Needed: 200,000 a year, ten to a motor. Each one keeps two coils' copper wire off the stator's steel inside one slot, at up to 36 V.

The slot, measured from the motor's axis:
- straight back at 11.7 mm, with 0.25 mm radii in its corners;
- flanks along two poles, each 1.8 mm wide and 36° apart;
- pole shoes with their backs at 9.4 mm. Their edges lie up to 2.33 mm from the pole's middle, on one side or the other;
- length 35.5 mm.

The first layer of wire lies 0.145 mm off the pole's flank. The wire must not reach the shoes' backs either. A winding needle 0.9 mm wide enters between the shoes, so the middle of the mouth stays open. At each end a plastic plate 0.62 mm thick, with a window round the slot, covers the stack, and no bare steel may show at that joint.

With 0.145 mm between steel and wire, only film fits. I take 0.125 mm polyester, which leaves 0.02 mm of play. It is cut flat on a steel-rule die and folded hot, which suits 200,000 a year.

The section follows the slot: back, two flanks, and a lip at each side that turns along the back of the shoe. The lips end 2.35 mm from the pole's middle, just past the furthest shoe edge at 2.33, so one shape covers every slot however its shoes are shifted. Between the lips the mouth stays open for the needle.

Folds have a 0.15 mm inside radius. That makes 0.275 mm outside, so they clear the slot's 0.25 mm corners.

The liner is 36.5 mm long. It stands 0.5 mm out of the stack at each end, inside the 0.62 mm plate's window, and so bridges the joint.

The part in build123d (millimetres):

```python
"""Slot liner. Lines the slot on +x, about the middle of the stack."""

import math
from build123d import *

SHEET = 0.5
STATOR_SHEETS = 71  # the die gauges the strip and counts the stack to its height, within half a sheet
STACK = STATOR_SHEETS * SHEET
POLES = 10
POLE_ANGLE = 360 / POLES
POLE_W = 1.8
SHOE_BACK = 9.4
SLOT_BACK = 11.7
LINER_T, LINER_R, LINER_PLAY = 0.125, 0.15, 0.02
LINER_L = STACK + 1  # it stands out of the stack at both ends, into the insulators' windows
LIP_TIP = 2.35  # from the pole's middle: the lip covers the shoe's back and shuts the coil in


def polar(r, angle):
    return r * math.cos(math.radians(angle)), r * math.sin(math.radians(angle))


def turned(point, angle):
    c, s = polar(1, angle)
    return point[0] * c - point[1] * s, point[0] * s + point[1] * c


def back_corner(back, flank):
    """Where a slot's straight back meets a flank, in the pole's own axes."""
    along, across = polar(1, POLE_ANGLE / 2)
    return (back - flank * across) / along


def liner_face(depth):
    """A line round the slot on +x, depth in from the iron: a lip, a flank, the back, the other flank and the other lip."""
    shoe, flank = SHOE_BACK + depth, POLE_W / 2 + depth
    near = [turned(p, -POLE_ANGLE / 2) for p in ((shoe, LIP_TIP), (shoe, flank), (back_corner(SLOT_BACK - depth, flank), flank))]
    return [*near, *[(x, -y) for x, y in reversed(near)]]


outside, inside = liner_face(LINER_PLAY), liner_face(LINER_PLAY + LINER_T)
with BuildPart() as liner:
    with BuildSketch():
        with BuildLine():
            FilletPolyline(*outside, radius=LINER_R + LINER_T)
            FilletPolyline(*inside, radius=LINER_R)
            for tip in (0, -1):
                Line(outside[tip], inside[tip])
        make_face()
    extrude(amount=LINER_L / 2, both=True)

result = liner.part
```
